On a robot's hand, a camera and its lamp stand beside the gripper on a 6 mm tool plate. Design what holds them.

Datum: the plate's top face, and the camera's axis, which is square to it. The camera is 30 by 30 by 60 mm and 160 g. Its rear end is 2 mm above the plate, and one side has three M5 threads 14, 31 and 44 mm from that end. The lamp weighs 95 g. Its back must lie 84 mm above the plate, and has two 4.5 mm holes, 19 mm from the axis on the threaded side, at -8 and +6 mm across. Behind that side the plate offers a strip 20 mm deep.

Allow for 50 m/s² in an emergency stop. The camera is calibrated to the gripper, so the part must return to the same place whenever it is taken off. Production is 1,500 a year.

The lamp's height fixes the length at 84 mm, and the lamp's holes put the middle of the post 4 mm behind the camera's side. An 8 mm bar, as wide as the camera at 30 mm, fits both exactly. It is sawn from 6061 flat bar, and its ends are milled square, since a foot only 8 mm deep holds the camera upright. The rest is drilling, tapping and reaming, and milling the short slot that one dowel needs.

Three 5.5 mm holes, 16, 33 and 46 mm above the plate, take the camera's screws. Each end has two M4 threads, 10 mm deep, in line with the lamp's holes; they leave 2 mm of metal on either side.

Camera and lamp push with about 0.255 × 50 = 13 N. Even at the full 84 mm that is 1.1 N m, or 3.4 MPa in the 30 by 8 mm section.

Screws alone would let the post shift by their clearance. Two 3 mm dowels in the foot, 13.5 mm apart, bring it back to its calibrated place. With two round holes many posts would not go on: m6 dowels have at most 0.008 mm of play in 3 H7, less than the usual error in pitch between plate and post. So only the hole near the middle is round, and the one near the post's edge is a slot 3.03 mm wide and 4 mm long that points at the other. The dowels' play across, 0.008 mm in the hole and 0.028 mm in the slot, would still let the post turn by about 0.15°, so it is turned the same way against them each time before its screws are tightened. It is anodised black, which keeps lamp light from reflecting; the dowel hole and the slot are masked, as the layer would narrow them by about 0.01 mm.

The model, in CadQuery:

```python
"""Camera post. The plate's top face is at z = 38, and the camera's axis at x = -45, y = -4; the post stands on the camera's +y side."""

import cadquery as cq

PITCH = {2.5: 0.45, 3: 0.5, 4: 0.7, 5: 0.8, 6: 1, 8: 1.25, 12: 1}
CLEAR = {2.5: 2.9, 3: 3.4, 4: 4.5, 5: 5.5, 6: 6.6, 10: 11}
DOWEL = 3
DOWEL_SLOT = (DOWEL + 1, DOWEL + 0.03)  # length and width; it takes the second dowel and points at the first, so that it sets only the angle

ADAPTER_END = 32
TOOL_PLATE = 6
CAMERA = (30, 30, 60)
CAMERA_AT = (-45, -4)
CAMERA_TOP = 40
LAMP_TOP = 122
POST = 8
GRIPPER_TOP = ADAPTER_END + TOOL_PLATE
POST_FACE = CAMERA_AT[1] + CAMERA[1] / 2
POST_SPOTS = [(CAMERA_AT[0] + x, POST_FACE + POST / 2) for x in (-8, 6)]
CAMERA_SCREWS = [(0, 14), (0, 31), (0, 44)]
POST_PINS = [(CAMERA_AT[0] + x, POST_FACE + POST / 2) for x in (-2, 11.5)]


def bore(size, depth, drill, deep, way=1):
    """A tapped or reamed hole from the origin along z (way = -1: against it), with the pilot drill's deeper hole and tip."""
    profile = [(0, 0), (size / 2, 0), (size / 2, depth), (drill / 2, depth), (drill / 2, deep), (0, deep + 0.18 * drill)]
    return (
        cq.Workplane("XZ")
        .polyline([(r, way * z) for r, z in profile])
        .close()
        .revolve(360, (0, 0), (0, 1))
    )


def tap(size, depth, way=1):
    return bore(size, depth, size - PITCH[size], depth + 2 * PITCH[size], way)


def ream(size, depth):
    return bore(size, depth, size - 0.2, depth + 1)


post = cq.Workplane("XY", origin=(CAMERA_AT[0], POST_FACE + POST / 2, GRIPPER_TOP)).box(
    CAMERA[0], POST, LAMP_TOP - GRIPPER_TOP, centered=(True, True, False)
)

# the dowel slot
post = post.cut(
    cq.Workplane("XY", origin=(*POST_PINS[1], GRIPPER_TOP)).slot2D(*DOWEL_SLOT).extrude(5)
)

# the screw threads at both ends, and the dowel hole
for spot in POST_SPOTS:
    post = post.cut(tap(4, 10).translate((*spot, GRIPPER_TOP)))
    post = post.cut(tap(4, 10, way=-1).translate((*spot, LAMP_TOP)))
post = post.cut(ream(DOWEL, 5).translate((*POST_PINS[0], GRIPPER_TOP)))

# the camera's screws go through from the back
post = post.cut(
    cq.Workplane("XZ", origin=(CAMERA_AT[0], POST_FACE + POST, CAMERA_TOP))
    .pushPoints(CAMERA_SCREWS)
    .circle(CLEAR[5] / 2)
    .extrude(POST + 1)
)

result = post
```
